A camera tray on a drone tilts by 25 degrees about two M4 screws, and this bracket, one on each side, hangs under the tray and takes the screw; 1,200 a year. From the pivot axis and the outboard face of the bracket's lug: the tray's underside is 8.5 mm above the axis, with two M3 screws coming down through it 17.5 mm apart along the tray, 2 mm inboard. The fixed eye outboard is 4 mm thick with 4.5 mm radius, and stands on a foot whose top is 5.5 mm below the axis and reaches 2 mm inboard. A screw head 7.6 mm across stands with its centre 14 mm inboard and its top 2.5 mm below the axis. A hard landing puts 48 N on each pivot.

The screw head inboard decides how the pivot is held. Even beside a lug of 4 mm only 6.2 mm would be left, which a 5 mm lock nut and the screw's end would fill. So the lug itself is tapped M4, and it is 5.5 mm thick to give the thread more than its own diameter.

The bracket is a T milled from 6061. The lug's end has a radius of 4.5 mm, which leaves 2.5 mm of metal round the thread and passes the fixed foot with 1 mm to spare. The bracket's own foot is 3 mm thick, so the fixed eye also turns under it with 1 mm of clearance through the whole tilt.

That foot is 25.5 long and 8 wide, with round ends about the two tapped M3 holes. 48 N is little for either thread; the sizes come from the clearances.

CAD program (CadQuery, mm):

```python
"""Pivot bracket. Tapped for the pivot screw: beside the screw head inboard there is no room for a nut.
Drawn upside down: the tray's underside is z = 0, the pivot axis is at z = 8.5, and the lug's outboard face is at x = 2."""

import cadquery as cq

BRACKET_L, BRACKET_W, BRACKET_FOOT, BRACKET_PITCH, LUG_T, LUG_R = 25.5, 8, 3, 17.5, 4, 4.5
HIGH_EYE = 8.5
TAPPED_LUG_T = 5.5
PIVOT_BRACKET = (HIGH_EYE, TAPPED_LUG_T, (LUG_T - TAPPED_LUG_T) / 2, 4)
SIDES = (1, -1)


def make_bracket(eye, lug_t, lug_x, bore):
    """A T bracket: the foot lies along y on z = 0, the eye along x."""
    foot = (
        cq.Workplane("XY")
        .slot2D(BRACKET_L, BRACKET_W, 90)
        .extrude(BRACKET_FOOT)
        .faces(">Z")
        .workplane(origin=(0, 0, BRACKET_FOOT))
        .pushPoints([(0, k * BRACKET_PITCH / 2) for k in SIDES])
        .hole(3)
    )
    lug = (
        cq.Workplane("YZ", origin=(lug_x, 0, 0))
        .moveTo(-LUG_R, 0)
        .lineTo(LUG_R, 0)
        .lineTo(LUG_R, eye)
        .threePointArc((0, eye + LUG_R), (-LUG_R, eye))
        .close()
        .moveTo(0, eye)
        .circle(bore / 2)
        .extrude(lug_t / 2, both=True)
    )
    return foot.union(lug)


result = make_bracket(*PIVOT_BRACKET)
```
